A robot's thumb swings across the palm about an upright axis. Its foot has a round boss of 15 mm diameter, and this part steadies that boss from the side. Origin on the axis, mm.
- Above lies a fixed steel ring gear with a tail; below, the thumb's foot turns. The room between them is 2.1 high.
- The boss runs in a PTFE liner of 16.04 outside diameter and 2 length, which this part holds.
- Fixing is from below, through the gear's tail into the housing: M1.6 countersunk screws at (x, y) = (-2.8, 14.8) and (2.6, 11.9), and 2 mm dowels at (-2.8, 11.6) and (2.6, 15.2).
- The tail's sides are at x = -5 and 4.8, its end at y = 17.
- Side load: 12 N across the thumb's tip, up to 100 above the axis's other bearing, which is 21 below this part.
- Five a year, indoors.

The thumb's tip force has a long lever, so the boss pushes sideways with 12 x 100 / 21 = 57 N. Over a liner 15 mm across with about 1.8 mm in contact that is 2.1 MPa, which PTFE stands at this slow motion.

The collar is a flat plate, milled from 42CrMo4 steel bar that comes at about 30 HRC, so it needs no hardening; indoors a film of oil keeps rust off. It is 1.9 mm thick, which leaves 0.2 mm above the turning foot. That takes the 0.9 mm countersinks and keeps 1 mm of metal under the heads, so no head stands out toward the foot.

A 16 mm bore holds the liner with 0.04 mm of press. Round it the ring has a radius of 9.7 mm, a wall of 1.7 mm. A tail with the gear's outline carries the screws and dowels. The 2.02 mm dowel holes put the bore in line with the axis, so the thumb's side load goes into the housing and stays off the gears.

Only the tail holds the ring, and that sets the wall and the steel. When the boss pushes along x, a 1.2 x 1.9 mm wall beside the tail would bend with about 57 x 4.1 = 234 N mm. That is about 510 MPa, where 7075-T6 yields at about 500, and the bore would give way by about 0.2 mm, onto the gears. The 1.7 mm wall bends with about 57 x 4.2 = 239 N mm. That is about 260 MPa, where this steel yields at about 750, and the bore gives way by about 0.03 mm. With 0.05 mm of play in the liner the boss moves by 0.08 mm, and the last planets have about 0.1 mm of play in the ring gear and on their pins. The thumb's base, which leans in to 10.2 mm from the axis, clears the ring by 0.5 mm.

The part in FreeCAD (millimetres):

```python
"""Collar of the thumb's opposition, its swing across the palm. It lies under the fixed ring gear, and its liner takes the side load of the foot's boss. z = 0 is the face toward the foot."""

import FreeCAD as App
import Part
from FreeCAD import Vector

CLEAR = {1.6: 1.8, 2: 2.2, 2.5: 2.7, 3: 3.4, 5: 5.5}
COUNTERSINK = {1.6: 3.6, 2: 4.4, 5: 10.4}  # ISO 15065
pin_slip = 2.02
finger_pitch = 20.5
knuckles = {"index": (finger_pitch, 75), "middle": (0, 85), "ring": (-finger_pitch, 75), "little": (-2 * finger_pitch, 60)}
palm_half = 8.5
lug_r = 3.3
palm_right = knuckles["index"][0] + lug_r
thumb_x = 19
thumb_y = -9
collar_r = 9.7  # only the tail holds the ring: it takes the side load with a wall of 1.7, in 42CrMo4 at about 30 HRC
liner_seat = 16
collar_t = 1.9
tail_screws, tail_dowels = [(16.2, 5.8), (21.6, 2.9)], [(16.2, 2.6), (21.6, 6.2)]
Z = Vector(0, 0, 1)


def hole(at, way, d, depth, mouth=0):
    """A round hole from at along way; mouth is the diameter of its 90 degree countersink."""
    tool = Part.makeCylinder(d / 2, depth, at, way)
    if mouth:
        tool = tool.fuse(Part.makeCone(mouth / 2, d / 2, (mouth - d) / 2, at, way))
    return tool


def sunk_hole(at, way, size, depth):
    return hole(at, way, CLEAR[size], depth, COUNTERSINK[size])


tail_a, tail_b = 14, palm_right


def collar():
    """A ring about the opposition's axis, with the tail that two screws and two dowels fix to the housing."""
    ring = Part.makeCylinder(collar_r, collar_t)
    tail = Part.makeBox(tail_b - tail_a, palm_half - 0.5 - thumb_y, collar_t, Vector(tail_a - thumb_x, 0, 0))
    body = ring.fuse(tail).removeSplitter()
    body = body.cut(hole(Vector(0, 0, 0), Z, liner_seat, collar_t))
    for x, y in tail_dowels:
        body = body.cut(hole(Vector(x - thumb_x, y - thumb_y, 0), Z, pin_slip, collar_t))
    for x, y in tail_screws:
        body = body.cut(sunk_hole(Vector(x - thumb_x, y - thumb_y, 0), Z, 1.6, collar_t))
    return body.removeSplitter()


result = collar()
Part.show(result)
```
